Design the right-hand jaw of a thumbnail-sized gripper. It closes on a foil ball about 7 mm across and 0.2 g, lying on the floor, then lifts it. It is also an electrical contact that senses the foil.

Heights are from the floor; lengths run forward from the jaw's root, which is 6.1 mm right of the midline.

- A film spring, 2.0 mm high from 2.75 mm up, is glued to the outer side over the first 1.5 mm.
- A 0.4 mm thread pulls rearward with up to 0.7 N. It must attach above the spring, about 1.3 mm inward of the blade, to swing the jaw shut.
- A conductive strap, 1.6 mm wide, needs a landing at the root, low down, for conductive glue.
- The jaw must reach past the ball and clear the floor.

Twelve are needed a year.

The jaw must conduct without a coating and weigh next to nothing, so I laser cut it from 0.1 mm nickel silver and fold it. A flange along the lower edge stiffens the thin sheet.

The blade is 8.6 mm long, longer than the ball. It tapers from 2.3 mm at the root to 1.5 mm at the square tip.

The lower flange is folded by 72° and carries three teeth, 0.8 mm high at 2.2 mm pitch. Their tips stand 2.2 to 2.6 mm above the floor. The ball's centre is at 3.5 mm, so they bear under its widest point and help to lift it. At the root the same flange widens into a lug, 1.6 × 2.0 mm, for the strap.

The upper flange is only a short lever at the root. Its 0.5 mm hole takes the thread 1.3 mm inward of the blade. All folds have 0.2 mm inner radius.

The part in FreeCAD (millimetres):

```python
"""Right jaw. As finished it runs forward from its root at x = 0 along -x, with y up and z inward; y = 0 is 2.5 mm above the floor."""

from math import atan, cos, degrees, radians, sin

import FreeCAD as App
import Part
from FreeCAD import Vector

PIN_HOLE = 0.5
FILM, FOLD_R = 0.1, 0.2
JAW_LENGTH = 8.6
JAW_HEIGHT = 2.3
JAW_RISE = 0.8  # of the lower edge, from root to tip
JAW_LEDGE = 0.15
LOW_TEETH, LOW_PITCH, LOW_TOOTH, LOW_FOLD = 3, 2.2, 0.8, 72  # on the lower edge
LEVER_WIDTH, LEVER_FOOT, LEVER_REACH = 1.0, 1.6, 1.3  # the hindmost tooth of the upper edge has the thread's hole
LUG_WIDTH, LUG_REACH = 1.6, 2.0  # at the right jaw's root, under the strap's foot
FOLD = FOLD_R + FILM


def upper_comb():
    """Outline of the upper flange, as x along the jaw and the height above its fold: the thread's lever."""
    lever = LEVER_REACH - FOLD + LEVER_WIDTH / 2
    return [(0, 0), (0, lever), (LEVER_WIDTH, lever), (LEVER_FOOT, JAW_LEDGE), (LEVER_FOOT, 0)]


def lower_comb():
    """Outline of the lower flange, likewise: the strap's lug, and the teeth."""
    points = [(0, 0), (0, LUG_REACH), (LUG_WIDTH, LUG_REACH), (LUG_WIDTH, JAW_LEDGE)]
    for k in range(LOW_TEETH):
        points += [(LUG_WIDTH + (k + 0.6) * LOW_PITCH, JAW_LEDGE + LOW_TOOTH), (LUG_WIDTH + (k + 1) * LOW_PITCH, JAW_LEDGE)]
    return points + [(points[-1][0], 0)]


def jaw_taper():
    return degrees(atan(JAW_RISE / JAW_LENGTH))


def polygon_face(points):
    return Part.Face(Part.makePolygon(points + points[:1]))


def upper_flange():
    """The upper edge's fold, and the flange that stands on it."""
    upper = upper_comb()
    length = upper[-1][0]
    strip = polygon_face([
        Vector(0, JAW_HEIGHT, 0),
        Vector(0, JAW_HEIGHT, FILM),
        Vector(length, JAW_HEIGHT, FILM),
        Vector(length, JAW_HEIGHT, 0),
    ])
    fold = strip.revolve(Vector(0, JAW_HEIGHT, FOLD), Vector(1, 0, 0), 90)

    inner = JAW_HEIGHT + FOLD_R
    flange = polygon_face([Vector(x, inner, FOLD + h) for x, h in upper]).extrude(Vector(0, FILM, 0))
    hole = Part.makeCylinder(PIN_HOLE / 2, 3 * FILM, Vector(LEVER_WIDTH / 2, inner - FILM, LEVER_REACH), Vector(0, 1, 0))
    return [fold, flange.cut(hole)]


def lower_flange():
    """The lower edge's fold and flange, drawn along x and then turned to the edge's taper."""
    lower = lower_comb()
    length = lower[-1][0]
    strip = polygon_face([Vector(0, 0, 0), Vector(length, 0, 0), Vector(length, 0, FILM), Vector(0, 0, FILM)])
    fold = strip.revolve(Vector(0, 0, FOLD), Vector(-1, 0, 0), LOW_FOLD)

    angle = radians(LOW_FOLD)
    outward = Vector(0, -sin(angle), -cos(angle))
    up = Vector(0, -cos(angle), sin(angle))
    root = Vector(0, 0, FOLD) + outward * FOLD
    flange = polygon_face([root + Vector(x, 0, 0) + up * h for x, h in lower]).extrude(outward * -FILM)

    for part in (fold, flange):
        part.rotate(Vector(0, 0, 0), Vector(0, 0, 1), jaw_taper())
    return [fold, flange]


def blade():
    """It lies on z = 0 from its root at x = 0, and a flange is folded up from each edge."""
    sheet = polygon_face([
        Vector(0, 0, 0),
        Vector(JAW_LENGTH, JAW_RISE, 0),
        Vector(JAW_LENGTH, JAW_HEIGHT, 0),
        Vector(0, JAW_HEIGHT, 0),
    ]).extrude(Vector(0, 0, FILM))
    return sheet.multiFuse(upper_flange() + lower_flange()).removeSplitter()


result = blade().mirror(Vector(0, 0, 0), Vector(1, 0, 0))
Part.show(result)
```
